One shaft swings the blades of all three phases in a 12 kV gas-insulated switch. It must insulate them from each other and from its earthed drive.

Distances run rearward from the shaft's front end.
- In front, a steel spindle ends in a 14 mm square, 35 mm long.
- At the rear, a bronze bush with a 20 mm bore has its face at 426 mm.
- Three blade levers, 8 mm thick, have their front faces at 71, 186 and 301 mm. Plastic pegs of 14 mm, waisted to 12 mm, drive them at a radius of 87.75 mm.
- In their own planes the levers come within 21 mm of the shaft's axis.
- The shaft turns 49° each way from the middle, thrown by a spring with up to 40 N m. A hand turns it back, with up to 100 N m on the drive's crank shaft. Stuck contacts may load it more, to be tested.
- Test voltages are 42 kV for a minute and 75 kV impulse.
- 600 a year.

Shaft and cranks are one epoxy casting, so no metal joins the phases and no crank can slip on the shaft. 600 a year pay for a mould. Spindle and pegs are cast in. The square takes the torque, and resin in the pegs' waists keeps them from pulling out. All three cranks lie in one plane, where the mould can part. Without draft on their flat sides the casting would shrink tight onto the mould between them, so each side leans in by 1° from that plane. The pegs' front ends then stand up to 0.12 mm out of the leaning sides, and the mould needs flat seats for them.

The shaft, 36 mm across, passes the levers with 3 mm to spare and has 8.7 mm of resin outside the square's corners. Sharp edges on the square would start cracks as the resin shrinks. The spindle's designer is asked to round them to 1.5 mm, round its end too, and the resin is drawn to suit. The spring's torsion is only 16 × 40,000 / (π × 36³) = 4.4 MPa.

Each crank is 16 mm thick at the parting plane and tapers from a radius of 23 mm at the shaft to 13 mm round the peg. If one crank took the whole 40 N m, it would see about 7 MPa next to the shaft.

A hand on stuck contacts can do far more. In mid-swing the shaft turns 0.73 times as fast as the drive's crank shaft, and the spring holds back 20 N m: (100 - 20) / 0.73 = 110 N m, or 12 MPa of torsion. At the closed end blades held fast don't load it yet, as the cranks stand nearly square to the levers' slots: the shaft turns back about 10° before the pegs bear. There it turns 0.56 times as fast, and the spring holds back 17 N m: 83 / 0.56 = 150 N m, or 16 MPa of torsion. But a peg then pushes only 6.3° off the line of its crank. If one phase alone held and nothing gave, its peg would push with 150 / (0.08775 × sin 6.3°) = 16 kN, friction left out. From the middle crank that bends the shaft with about 16,000 × 426 / 4 = 1,700,000 N mm, or 370 MPa. Cast epoxy doesn't bear that. Shaft and levers will give and ease the push, but how far only a test can show. If shaft or pegs broke, blades could stay closed while the position flag, which sits on the drive, shows them open. So the test must put the full hand on blades held fast in their contacts, the middle phase's alone too, and be passed before any shaft goes into service.

The rear journal is 19.8 mm across, with 0.3 mm of play lengthwise at the bush.

The model, in FreeCAD:

```python
"""Switch shaft. Cast resin, with a crank for each phase. Origin: at the shoulder of the rear journal; z runs forward, to the end with the square."""

import math

import FreeCAD as App
import Part
from FreeCAD import Vector


def heading(a, b):
    return math.atan2(b[1] - a[1], b[0] - a[0])


ZERO = (0, 0)
PHASE_YS = (435, 550, 665)
ANGLE_OFFSET = 35  # from a bent contact's bolt to the middle of its tongue
CONTACT_T = 10
BLADE_YS = [y - ANGLE_OFFSET for y in PHASE_YS]
MAIN = (-161, 1376)
DISCONNECTOR, EARTHING = (-210, 1050), (-210, 897)
SHAFT_D = 20
SWITCH, SWITCH_SWING = (DISCONNECTOR[0], (DISCONNECTOR[1] + EARTHING[1]) / 2), 50
HINGE = (MAIN[0], 860)
BLADE_ANGLE = 45
BLADE_T = 6
BLADE_LEVER_T = 8
DRIVE_PEG_D = 14
SWITCH_ARM_T = 16
SWITCH_ARM_DRAFT = 1  # degrees, on both flat sides, so that the casting leaves its mould
PEG_WAIST = (4, 12)
SPINDLE_SQUARE = (14, 35)
SPINDLE_EDGE = 1.5  # radius of the square's edges, so that they start no cracks in the resin
SWITCH_SHAFT_YS = (310, 735.7)
SWITCH_ARM = (math.dist(SWITCH, HINGE) * math.sin(math.radians(BLADE_ANGLE))
              / math.sin(math.radians(BLADE_ANGLE + SWITCH_SWING)))
SWITCH_ARM_YS = [y - CONTACT_T / 2 - BLADE_T - BLADE_LEVER_T - 1 for y in BLADE_YS]


def turn(*profile):
    """A closed (radius, z) profile, revolved about z."""
    points = [Vector(r, 0, z) for r, z in profile]
    section = Part.Face(Part.makePolygon(points + points[:1]))
    return section.revolve(Vector(0, 0, 0), Vector(0, 0, 1), 360)


def stepped(*steps, start=0, lead=0.5):
    """A shaft along z from (diameter, z where it ends) steps, with a lead-in at both ends."""
    profile, z = [], start
    for d, end in steps:
        profile += [(d / 2, z), (d / 2, end)]
        z = end
    first, last = profile[0][0], profile[-1][0]
    return turn((0, start), (first - lead, start), (first, start + lead), *profile[1:-1],
                (last, z - lead), (last - lead, z), (0, z))


def tapered_arm(a, big, b, small):
    """A flat bar with round ends, from centre to centre, with a radius for each end."""
    aim, flank = heading(a, b), math.acos((big - small) / math.dist(a, b))

    def rim(centre, radius, angle):
        return Vector(centre[0] + radius * math.cos(angle), centre[1] + radius * math.sin(angle), 0)

    hub = [rim(a, big, angle) for angle in (aim + flank, aim + math.pi, aim - flank)]
    eye = [rim(b, small, angle) for angle in (aim - flank, aim, aim + flank)]
    return Part.Face(Part.Wire([
        Part.Arc(*hub).toShape(),
        Part.makeLine(hub[2], eye[0]),
        Part.Arc(*eye).toShape(),
        Part.makeLine(eye[2], hub[0]),
    ]))


def make_drive_peg():
    """Its waist keys it in the switch shaft's crank."""
    r, (near, far), tip = DRIVE_PEG_D / 2, PEG_WAIST, SWITCH_ARM_T + BLADE_LEVER_T + 0.5
    return turn((0, 0), (r, 0), (r, near), (r - 1, near + 2), (r - 1, far - 2), (r, far),
                (r, tip - 0.5), (r - 0.5, tip), (0, tip))


PEG_SEATS = [App.Placement(Vector(SWITCH_ARM, 0, SWITCH_SHAFT_YS[1] - y + SWITCH_ARM_T),
                           App.Rotation(Vector(1, 0, 0), 180)) for y in SWITCH_ARM_YS]

length, (square, depth) = SWITCH_SHAFT_YS[1] - SWITCH_SHAFT_YS[0], SPINDLE_SQUARE

lever = tapered_arm(ZERO, 23, (SWITCH_ARM, 0), 13).extrude(Vector(0, 0, SWITCH_ARM_T))
# the rims of both flat sides
rims = [e for e in lever.Edges if abs(e.CenterOfMass.z - SWITCH_ARM_T / 2) > 1]
lever = lever.makeFillet(3, rims)
# The mould parts at y = 0, and both flat sides lean in from there: a quarter of the crank
# is tilted by the draft and mirrored, which also hollows the crank's rim by 0.14
tilt = App.Placement(Vector(0, 0, 0), App.Rotation(Vector(1, 0, 0), SWITCH_ARM_DRAFT))
quarter = lever.transformed(tilt.toMatrix()).common(
    Part.makeBox(SWITCH_ARM + 60, 30, SWITCH_ARM_T / 2 + 1, Vector(-30, 0, -1)))
half = quarter.fuse(quarter.mirror(Vector(0, 0, SWITCH_ARM_T / 2), Vector(0, 0, 1)))
lever = half.fuse(half.mirror(Vector(0, 0, 0), Vector(0, 1, 0)))
lever = lever.translated(Vector(-SWITCH_ARM, 0, 0))
peg = make_drive_peg()

part = stepped((SHAFT_D - 0.2, 0), (36, length), start=-13, lead=1)
part = part.multiFuse([lever.transformed(seat.toMatrix()) for seat in PEG_SEATS]).removeSplitter()
for seat in PEG_SEATS:
    part = part.cut(peg.transformed(seat.toMatrix()))
socket = Part.makeBox(square, square, depth, Vector(-square / 2, -square / 2, length - depth))
# all edges of the spindle's square but those at its shoulder
buried = [e for e in socket.Edges if e.CenterOfMass.z < length - 1]
part = part.cut(socket.makeFillet(SPINDLE_EDGE, buried))

result = part
Part.show(result)
```
